A fuse link's head presses on this part, which plugs into a fixed jaw when its plastic drawer is pushed home. The datum is the link's axis at its head face.
- Link: head cap 14 mm across, pressed on with 27 N. A 3.5 mm indicator at its centre must stay visible from the other side.
- Jaw: takes a 1.5 mm thick blade centred 11 mm below the axis. It grips 3.8 mm behind the head face, and there is a rib 9.7 mm behind.
- The drawer is moulded round the part and must hold it against 45 N of plugging force. Room across is 19 mm.
- 63 A continuous.
- Make 100,000 a year.

The jaw fixes the thickness, so I stamp the part from 1.5 mm copper, bend it once to an L, then tumble and silver it.

The blade is 13 mm wide: 19.5 mm², or 3.2 A/mm². It runs 8.5 mm back from the head face, 4.7 mm past the jaw's grip and 1.2 mm short of the rib. The bend's inside radius equals the thickness.

The plate in front of the cap is 17.2 mm wide and 10 high. It stands out 1.6 mm on each side of the 14 mm cap, and the plastic holds it by those edges while the middle stays bare for contact. A 5 mm hole on the axis shows the whole indicator.

CAD program (FreeCAD, mm):

```python
"""Head contact. A plate on the fuse's head, and the blade under the fuse."""

import math

import FreeCAD as App
import Part
from FreeCAD import Vector

BLADE_Z = 43
BLADE_T = 1.5
BLADE_W = 13
BLADE_L = 8.5
FUSE_Z = 54
PLATE_W = 17.2
PLATE_H = 10
PLATE_HOLE = 5
BLADE_PATH = [(-BLADE_T / 2, PLATE_H / 2), (-BLADE_T / 2, BLADE_Z - FUSE_Z), (BLADE_L, BLADE_Z - FUSE_Z)]
CORNER_R = 0.6


def rod(d, y0, y1, z=0):
    """A cylinder from front to back."""
    return Part.makeCylinder(d / 2, y1 - y0, Vector(0, y0, z), Vector(0, 1, 0))


def strip_section(middle, thickness, bend):
    """Sheet bent along the corners of its middle line."""
    (y, top), (_, z), (end, _) = middle
    back, front = y - thickness / 2, y + thickness / 2
    low, high = z - thickness / 2, z + thickness / 2
    cy, cz = front + bend, high + bend  # centre of the bend
    inner = bend * math.sqrt(0.5)
    outer = (bend + thickness) * math.sqrt(0.5)

    a = Vector(0, back, top)
    b = Vector(0, back, cz)
    c = Vector(0, cy, low)
    d = Vector(0, end, low)
    e = Vector(0, end, high)
    f = Vector(0, cy, high)
    g = Vector(0, front, cz)
    h = Vector(0, front, top)
    edges = [
        Part.LineSegment(a, b).toShape(),
        Part.Arc(b, Vector(0, cy - outer, cz - outer), c).toShape(),
        Part.LineSegment(c, d).toShape(),
        Part.LineSegment(d, e).toShape(),
        Part.LineSegment(e, f).toShape(),
        Part.Arc(f, Vector(0, cy - inner, cz - inner), g).toShape(),
        Part.LineSegment(g, h).toShape(),
        Part.LineSegment(h, a).toShape(),
    ]
    return Part.Face(Part.Wire(edges))


def bent_strip(middle, thickness, bend, width):
    section = strip_section(middle, thickness, bend)
    return section.translated(Vector(-width / 2, 0, 0)).extrude(Vector(width, 0, 0))


def round_corners(piece, thickness):
    """Rounds the corners of a stamped outline."""
    corners = [e for e in piece.Edges if isinstance(e.Curve, Part.Line) and abs(e.Length - thickness) < 1e-4]
    return piece.makeFillet(CORNER_R, corners)


blade = bent_strip(BLADE_PATH, BLADE_T, BLADE_T, BLADE_W)
plate = Part.makeBox(PLATE_W, BLADE_T, PLATE_H, Vector(-PLATE_W / 2, -BLADE_T, -PLATE_H / 2))
contact = blade.fuse(plate).removeSplitter()
contact = contact.cut(rod(PLATE_HOLE, -BLADE_T, 0))
contact = round_corners(contact, BLADE_T)

result = contact
Part.show(result)
```
